- Holds a sprung paper tray back while a user loads it. It must catch by itself and let go at the touch of a finger, without a spring of its own.
- Datum: the latch's pivot, a 5 mm shoulder screw on the outside of a side wall. The room under its head is 4 mm.
- Axes: u up the tray, which leans back at 65 degrees; v out of its face, forward and slightly up.
- Tray pin: 5 mm, moving on an arc of radius 95 about u = 95, v = 35. It is at v = 47.6 with the tray empty, 28.5 in the loading position and 27.5 fully back.
- Pull on the pin when held: up to 20 N, toward +v.
- The finger reaches it from behind.
- 300 a year.

With no spring allowed, weight must do the catching. The latch reaches forward from its pivot, so its heavy end always wants to drop. A slot 6 mm wide guides the 5 mm pin over its whole travel. Near the rear end the slot widens upward by 4 mm into a notch. When the tray is pushed back, the latch drops, and the notch's wall stands in front of the pin. A tail behind the pivot lifts the front end when a finger presses it down.

It is a flat profile, laser cut from 3 mm steel, which leaves 1 mm of play under the screw's head for coating and free movement. Tumbling takes the burrs off the sliding edges before powder coat. The pivot hole is 5.2 mm, and is plugged for the coating: 0.06 to 0.1 mm of powder on its wall would take up 0.12 to 0.2 mm of its 0.2 mm of play, and the latch might no longer drop by its own weight.

The strip beside the notch is 5 x 3 mm. 20 N acting 5 mm off its centre gives under 10 MPa.

The model, in CadQuery:

```python
"""Tray latch. Pushed back for loading, the tray catches in its notch; a finger on its tail lets the tray go. About its pivot, on the tray's axes"""

import math
import cadquery as cq


def polar(centre, radius, angle):
    return centre[0] + radius * math.cos(math.radians(angle)), centre[1] + radius * math.sin(math.radians(angle))


def pitch_d(teeth):
    """Pitch diameter of a GT2 pulley."""
    return BELT_PITCH * teeth / math.pi


def centres(belt, small, large):
    """Centre distance of two GT2 pulleys in an endless belt of that length."""
    straight = (belt - small - large) / 4
    return straight + math.sqrt(straight**2 - (pitch_d(large) - pitch_d(small)) ** 2 / 8)


PLATE = 3
PIVOT_D = 5
STACK_H = 20
BELT_PITCH = 2
PINION = 20
TRAY_ANGLE = 65
CHUTE_ANGLE = 25
TRAY_PIVOT, LATCH_PIN, LATCH_PIVOT = (155, -10), (60, -10), (60, -45)  # on the tray
PIVOT_HOLE = PIVOT_D + 0.2  # lets the latch turn freely on its shoulder screw
LATCH_NOTCH = 4
FEED_D = 26
FEED_ON_CHUTE = (-55, FEED_D / 2 + 0.6)
FEED_ON_TRAY = polar(polar((0, 0), FEED_ON_CHUTE[0], CHUTE_ANGLE - TRAY_ANGLE), FEED_ON_CHUTE[1], CHUTE_ANGLE - TRAY_ANGLE + 90)
PICKUP_BELT = 126
PICKUP_L = centres(PICKUP_BELT, PINION, PINION)
HEAD_ANGLE = TRAY_ANGLE - math.degrees(math.asin((FEED_ON_TRAY[1] - STACK_H - FEED_D / 2) / PICKUP_L))
PICKUP_ON_TRAY = polar(FEED_ON_TRAY, PICKUP_L, HEAD_ANGLE - TRAY_ANGLE)


def tray_swing(gap):
    """By how many degrees the tray has swung back when its face is that far from the pickup rollers."""
    along, out = TRAY_PIVOT[0] - PICKUP_ON_TRAY[0], PICKUP_ON_TRAY[1] - TRAY_PIVOT[1]
    return math.degrees(math.asin((gap + FEED_D / 2 - TRAY_PIVOT[1]) / math.hypot(along, out)) - math.atan2(out, along))


TRAY_EMPTY, TRAY_LATCHED, TRAY_BACK = tray_swing(0), tray_swing(30), tray_swing(31.5)  # a full stack is 27


def outline(*corners):
    """A plate with corners (u, v, radius)."""
    plate = cq.Workplane("YZ").polyline([c[:2] for c in corners]).close().extrude(PLATE)
    for u, v, radius in corners:
        plate = plate.edges(cq.selectors.NearestToPointSelector((PLATE / 2, u, v))).fillet(radius)
    return plate


reach, r = TRAY_PIVOT[0] - LATCH_PIN[0], PIVOT_D / 2
back, latched, empty = (LATCH_PIN[1] - LATCH_PIVOT[1] - reach * math.sin(math.radians(a)) for a in (TRAY_BACK, TRAY_LATCHED, TRAY_EMPTY - 1))
rear, wall, end, low, high = back - r - 1, latched + r - 0.3, empty + r + 1, -r - 1, r + LATCH_NOTCH

body = outline((low - 5, end + 6, 5), (r + 5, end + 6, 5), (high + 5, wall + 2, 10), (high + 5, rear - 3, 8), (6, 0, 10), (17, -30, 3), (8, -34, 3), (low - 5, -4, 10))
notch = outline((low, rear, 2), (high, rear, 2), (high, wall, 2), (r, wall, 0.5), (r, end, 2), (low, end, 2))
pivot = cq.Workplane("YZ").circle(PIVOT_HOLE / 2).extrude(PLATE)

result = body.cut(notch).cut(pivot)
```
